On a gantry machine, the bridge stands on two aluminium uprights that travel along slots in the table. The left one has screw heads on its outer face. They catch sleeves and collect resin, and should be hidden.

Datum: the upright's foot and its middle plane.

- Upright: 15.88 mm thick, 107.6 mm wide front to back, 352.5 mm high, standing on a wider plate.
- Button heads stand 3.3 mm out of its outer face.
- M3 threads in the middle of its front and rear edges, 18.5 and 214.5 mm above the foot.
- The inner face must stay free, as a beam is bolted to it.
- The slot's outer edge lies 16 mm outside the upright's outer face.
- It travels at 500 mm/s and must not rattle.
- It is wiped with solvent, and comes off without disturbing the beam.
- 120 a year.

Three sides of the upright are to be covered and the fourth left free, which makes the cover a channel. It is laser cut from 1.21 mm DC01, bent twice and powder coated.

The web stands off the upright's outer face by 4.5 mm inside. At 3.5 mm only 0.2 mm would be left over the 3.3 mm screw heads, which powder of about 0.1 mm and a bend's usual error of 0.2 mm use up, so the web could lie on the heads and rattle. At 4.5 mm there is 1.2 mm over the heads, and still 0.9 mm after powder and bending error. The whole cover stays within 5.7 mm of that face, well inside the 16 mm to the slot's edge.

The flanges lie on the upright's front and rear edges and end flush with its inner face, so the beam's joint stays free. They are 108 mm apart inside. At 107.6 mm, which is just the upright's width, powder of about 0.1 mm on each would make the cover some 0.2 mm too tight. The 0.4 mm of room takes that powder and 0.2 mm of bending error; the screws then draw the flanges in. Each has two 3.4 mm holes for M3 screws, at 18.5 and 214.5 mm. Screws on both edges hold the sheet against metal, which prevents rattle.

The channel starts 1 mm above the foot, so that it does not ride on the plate below, and ends level with the top of the upright. At about 0.5 kg it adds little to the moving mass.

CAD program (build123d, mm):

```python
"""Left upright cover."""

from math import radians, tan
from build123d import *

RIGHT = (1, 0, 0)
BACK = (0, 1, 0)
UP = (0, 0, 1)
CUT = Mode.SUBTRACT
SKIN = 1.21
PLATE_10 = 9.53
PLATE_16 = 15.88
CLEAR = {3: 3.4, 4: 4.5, 5: 5.5, 6: 6.6, 10: 11}
GUIDE_H = 28
Y_RAIL_Z = 726
FOOT_Z = Y_RAIL_Z + GUIDE_H
BRIDGE_TOP = 1116
UPRIGHT_D = 110
COVER_D = UPRIGHT_D + 0.42  # 108 inside, so that it goes over the upright with its powder on
UPRIGHT_Z = FOOT_Z + PLATE_10
COVER_SCREW_Z, SHELF_SCREW_Z = (782, 978), (897, 932)


def at(point=(0, 0, 0), z=UP, x=None):
    """The place at point whose own z and x run the ways given."""
    return Location(Plane(point, x or (BACK if abs(Vector(z).X) > 0.99 else RIGHT), z))


def outline(corners):
    """A sketch through corners (u, v), or (u, v, radius) where they are rounded."""
    points = [c[:2] for c in corners]
    if sum(a[0] * b[1] - a[1] * b[0] for a, b in zip(points, points[1:] + points[:1])) < 0:
        points.reverse()
    with BuildSketch() as sketch:
        Polygon(*points, align=None)
        for corner in corners:
            if len(corner) > 2 and corner[2]:
                fillet(sketch.vertices().sort_by_distance((*corner[:2], 0))[0], corner[2])
    return sketch.sketch


def prism(sketch, axis, limits, mode=Mode.ADD):
    """Extrudes a sketch along an axis; it is drawn in (y, z), (x, z) or (x, y)."""
    plane, way = {"x": (Plane.YZ, RIGHT), "y": (Plane.XZ, BACK), "z": (Plane.XY, UP)}[axis]
    extrude(Pos(Vector(way) * min(limits)) * (plane * sketch), abs(limits[1] - limits[0]), dir=way, mode=mode)


def sheet_faces(points, t, r):
    """Corners of both faces of bent sheet: one runs through points, the other lies t to its left."""
    ways = [(Vector(b) - Vector(a)).normalized() for a, b in zip(points, points[1:])]
    near, far = [], []
    for point, a, b in zip(points, ways[:1] + ways, ways + ways[-1:]):
        shift = Vector(-a.Y - b.Y, a.X + b.X) * (t / (1 + a.dot(b)))
        turn = a.cross(b).Z
        radii = (0, 0) if abs(turn) < 1e-6 else (r + t, r) if turn > 0 else (r, r + t)
        near.append((*point, radii[0]))
        far.append((point[0] + shift.X, point[1] + shift.Y, radii[1]))
    return near, far


def folded(points, t, r=None):
    """The section of bent sheet, with an inside radius of one thickness unless r is given."""
    near, far = sheet_faces(points, t, r or t)
    return outline(near + far[::-1])


def drill(d, points, depth, face=UP, blind=False):
    """Holes into the face that looks the way given; blind ones end in the drill's point."""
    with Locations(*[at(p, face) for p in points]):
        Cylinder(d / 2, depth, align=(Align.CENTER, Align.CENTER, Align.MAX), mode=CUT)
        if blind:
            with Locations((0, 0, -depth)):
                Cone(0, d / 2, d / 2 / tan(radians(70)), align=(Align.CENTER, Align.CENTER, Align.MAX), mode=CUT)


side = -1

inner, outer, y = -side * PLATE_16 / 2, side * (PLATE_16 / 2 + 5.7), side * COVER_D / 2  # the web clears the screw heads by 1.2
with BuildPart() as cover:
    prism(folded([(inner, -y), (outer, -y), (outer, y), (inner, y)], SKIN), "z", (1, BRIDGE_TOP - UPRIGHT_Z))
    drill(CLEAR[3], [(0, COVER_D / 2, z - UPRIGHT_Z) for z in COVER_SCREW_Z], COVER_D, BACK)
    if side > 0:
        drill(CLEAR[5], [(0, COVER_D / 2, z - UPRIGHT_Z) for z in SHELF_SCREW_Z], SKIN, BACK)

result = cover.part
```
